On the back of a coffee pot, this piece holds the lid's hinge pin, stops the lid at 110° open, and ties the handle's upper end to a thin wall. With heights from the table and radii from the pot's axis, the wall has a 55 mm radius up to 134 mm and then bends inward on 6 mm; the 3 mm pin lies crosswise at 55 mm radius and 144.5 mm height; the lid's two ears have inner faces 16.5 mm apart, and its 15 mm wide tail has a flat underside 4.5 mm from the pin's axis, reaches 7 mm past it, and when open points down, 15° out from vertical; the handle's tab, 16 mm wide narrowing to 8 mm, attaches from 130 to 139.5 mm height. It must clear the lid's edge at 48.5 mm radius and bear 310 N·mm at the stop, with 12 N outward and up to 22.5 N upward from the handle, and 15 N sideways on its grip about 50 mm out from the wall, through daily dishwashing, in 50,000 pots a year.

Hinge and handle need the same short stretch of wall, so one pressed channel of 1.5 mm stainless steel 304 serves both. It is blanked, pressed and trimmed, and both cheeks are pierced in line.

The foot is 24 mm wide and runs down to 107 mm height, curved to the wall. That gives room for four spot welds, 12 mm apart across and 20 mm in height, which spread the load. The sideways pull twists the foot by at most 15 × 50 = 750 N·mm, or 750 / 12 / 2 = 31 N on each weld, which a spot weld in thin stainless sheet bears easily. Its open face takes the handle's tab.

Above, the channel narrows to 16 mm over its cheeks, leaving 0.25 mm to each ear. The 3.2 mm bores give the pin 0.2 mm of play. The cheeks' 3.9 mm radius passes 0.6 mm under the leaf.

Each cheek has a heel of 1 mm radius that meets the tail 5.5 mm past the pin, short of its tip. The stop load there is 310 / 5.5 = 56 N, shared by two heels. Left sharp, the cheeks' outer edges beside the heels would reach 0.1 mm into the folds of 0.75 mm inner radius that join the ears to the tail, and stop the lid about 1° early. These edges are therefore ground to a bevel, 0.5 mm across and 0.75 mm down at the heels. It clears the folds even when the lid sits 0.25 mm to one side, and takes nothing from the heels' contact with the 15 mm tail.

The part in FreeCAD (millimetres):

```python
"""Hinge bracket."""

import FreeCAD as App
import Part
from FreeCAD import Vector
from math import acos, atan2, cos, degrees, radians, sin, tan

BODY_R = 55
BODY_H = 143
SHOULDER_Z, SHOULDER_R, SHOULDER_SLOPE = 139, 6, 10
PIN_X = 55
PIN_Z = 144.5
PIN_D, PIN_PLAY, END_PLAY = 3, 0.2, 0.25  # play in the bores, and at each side of the bracket
LEAF_W = 15
EAR_FOLD_R = 0.75
TAIL_SLOPE = 35
TAIL_OVER_PIN = 4.5
BRACKET_T, BRACKET_LEAN, SIDE_X = 1.5, 35, 56.5
CHEEK_R, CHEEK_SLOPE = 3.9, 55  # its sides rise to two cheeks between the ears
SADDLE_W, SADDLE_Z = 24, 107  # width and lower end of its foot, which is curved to the wall
FLARE_Z, FLARE_R = (139, 132), 4  # where it widens from the cheeks to that foot
STOP_ARM, STOP_R = 5.5, 1  # a round heel on each cheek
OPEN_ANGLE = 110  # the leaf's tail then meets both heels
WALL_TOP = SHOULDER_Z - SHOULDER_R * tan(radians(90 - SHOULDER_SLOPE) / 2)
BORE_R = (PIN_D + PIN_PLAY) / 2
EAR_Y = LEAF_W / 2 + EAR_FOLD_R
BRACKET_W = 2 * (EAR_Y - END_PLAY)


def polar(length, angle):
    return Vector(length * cos(radians(angle)), 0, length * sin(radians(angle)))


def pot_form(offset):
    """The pot as a solid about the pin, grown by an offset; past the bracket's lean its shoulder runs on as a cone."""
    centre = Vector(BODY_R - SHOULDER_R, 0, WALL_TOP)
    wall_top = centre + polar(SHOULDER_R + offset, 0)
    shoulder_mid = centre + polar(SHOULDER_R + offset, BRACKET_LEAN / 2)
    shoulder = centre + polar(SHOULDER_R + offset, BRACKET_LEAN)
    top = shoulder + polar(BODY_R, BRACKET_LEAN + 90)
    lines = Part.makePolygon([
        shoulder,
        top,
        Vector(0, 0, top.z),
        Vector(0, 0, -BODY_H),
        Vector(BODY_R + offset, 0, -BODY_H),
        wall_top,
    ])
    arc = Part.Arc(wall_top, shoulder_mid, shoulder).toShape()
    pot = Part.Face(Part.Wire(lines.Edges + [arc])).revolve(Vector(0, 0, 0), Vector(0, 0, 1), 360)
    # Half a turn puts the seam on the side away from the bracket
    pot = pot.rotated(Vector(0, 0, 0), Vector(0, 0, 1), 180)
    return pot.translated(Vector(-PIN_X, 0, -PIN_Z))


def bracket_form(inset):
    """The bracket's channel about the pin, as a solid: its outside, or with an inset its inside."""
    top, bottom = 2 * CHEEK_R, SADDLE_Z - PIN_Z - 2 * CHEEK_R
    foot_y, cheek_y = SADDLE_W / 2 - inset, BRACKET_W / 2 - inset
    # The inset moves both corners of the flare down along their bisectors
    flare = atan2(foot_y - cheek_y, FLARE_Z[0] - FLARE_Z[1])
    high, low = (z - PIN_Z - inset * tan(flare / 2) for z in FLARE_Z)
    side = [(foot_y, bottom), (foot_y, low), (cheek_y, high), (cheek_y, top)]
    outline = side + [(-y, z) for y, z in reversed(side)] + side[:1]
    profile = Part.makePolygon([Vector(-SADDLE_W, y, z) for y, z in outline])
    form = Part.Face(profile).extrude(Vector(2 * SADDLE_W, 0, 0))
    for corner_z, radius in ((low, FLARE_R - inset), (high, FLARE_R + inset)):
        corners = [edge for edge in form.Edges if abs(edge.CenterOfMass.z - corner_z) < 0.01]
        form = form.makeFillet(radius, corners)
    form = form.cut(pot_form(inset))
    # Both folds, where the sides leave the pot's wall
    folds = [
        edge for edge in form.Edges
        if edge.CenterOfMass.x < CHEEK_R and abs(edge.CenterOfMass.y) > CHEEK_R
    ]
    return form.makeFillet(2 * BRACKET_T - inset, folds)


def bracket_side():
    """The bracket's sides about the pin, as a solid: a low edge up the foot, the heel and the cheek."""
    open_tail, foot = TAIL_SLOPE - OPEN_ANGLE, Vector(SIDE_X - PIN_X, 0, SADDLE_Z - PIN_Z)
    centre = polar(TAIL_OVER_PIN - STOP_R, open_tail + 90) + polar(STOP_ARM, open_tail)
    back = degrees(atan2(centre.z, centre.x) + acos((CHEEK_R - STOP_R) / centre.Length))
    heel = centre + polar(STOP_R, BRACKET_LEAN - 90)
    heel_mid = centre + polar(STOP_R, (BRACKET_LEAN - 90 + back) / 2)
    heel_end = centre + polar(STOP_R, back)
    cheek = polar(CHEEK_R, back)
    cheek_mid = polar(CHEEK_R, (back + CHEEK_SLOPE + 90) / 2)
    cheek_end = polar(CHEEK_R, CHEEK_SLOPE + 90)
    front = cheek_end - polar(SADDLE_W, CHEEK_SLOPE)
    # The rounded corner between the foot and the heel
    corner = Vector(foot.x, 0, heel.z - (heel.x - foot.x) * tan(radians(BRACKET_LEAN)))
    setback = FLARE_R * tan(radians(90 - BRACKET_LEAN) / 2)
    bend = corner - Vector(0, 0, setback)
    bend_mid = bend + Vector(FLARE_R, 0, 0) + polar(FLARE_R, 135 + BRACKET_LEAN / 2)
    bend_end = corner + polar(setback, BRACKET_LEAN)
    edges = [
        Part.Arc(bend, bend_mid, bend_end).toShape(),
        Part.LineSegment(bend_end, heel).toShape(),
        Part.Arc(heel, heel_mid, heel_end).toShape(),
        Part.LineSegment(heel_end, cheek).toShape(),
        Part.Arc(cheek, cheek_mid, cheek_end).toShape(),
    ]
    edges += Part.makePolygon([cheek_end, front, Vector(front.x, 0, foot.z), foot, bend]).Edges
    profile = Part.Face(Part.Wire(edges)).translated(Vector(0, -SADDLE_W, 0))
    side = profile.extrude(Vector(0, 2 * SADDLE_W, 0))
    bore = Part.makeCylinder(BORE_R, 2 * SADDLE_W, Vector(0, -SADDLE_W, 0), Vector(0, 1, 0))
    return side.cut(bore)


def fold_room():
    """Room for the folds between the open leaf's tail and ears, as two wedges that bevel the cheeks beside the heels."""
    edge = Vector(-SADDLE_W, LEAF_W / 2, TAIL_OVER_PIN)
    run = Vector(0, (BRACKET_W - LEAF_W) / 2, -EAR_FOLD_R)
    high, low = edge - run, edge + run * 2
    profile = Part.makePolygon([high, low, Vector(-SADDLE_W, low.y, high.z), high])
    wedge = Part.Face(profile).extrude(Vector(2 * SADDLE_W, 0, 0))
    wedges = wedge.fuse(wedge.mirror(Vector(0, 0, 0), Vector(0, 1, 0)))
    return wedges.rotated(Vector(0, 0, 0), Vector(0, 1, 0), OPEN_ANGLE - TAIL_SLOPE)


result = bracket_form(0).cut(bracket_form(BRACKET_T)).common(bracket_side()).cut(fold_room()).removeSplitter()
Part.show(result)
```
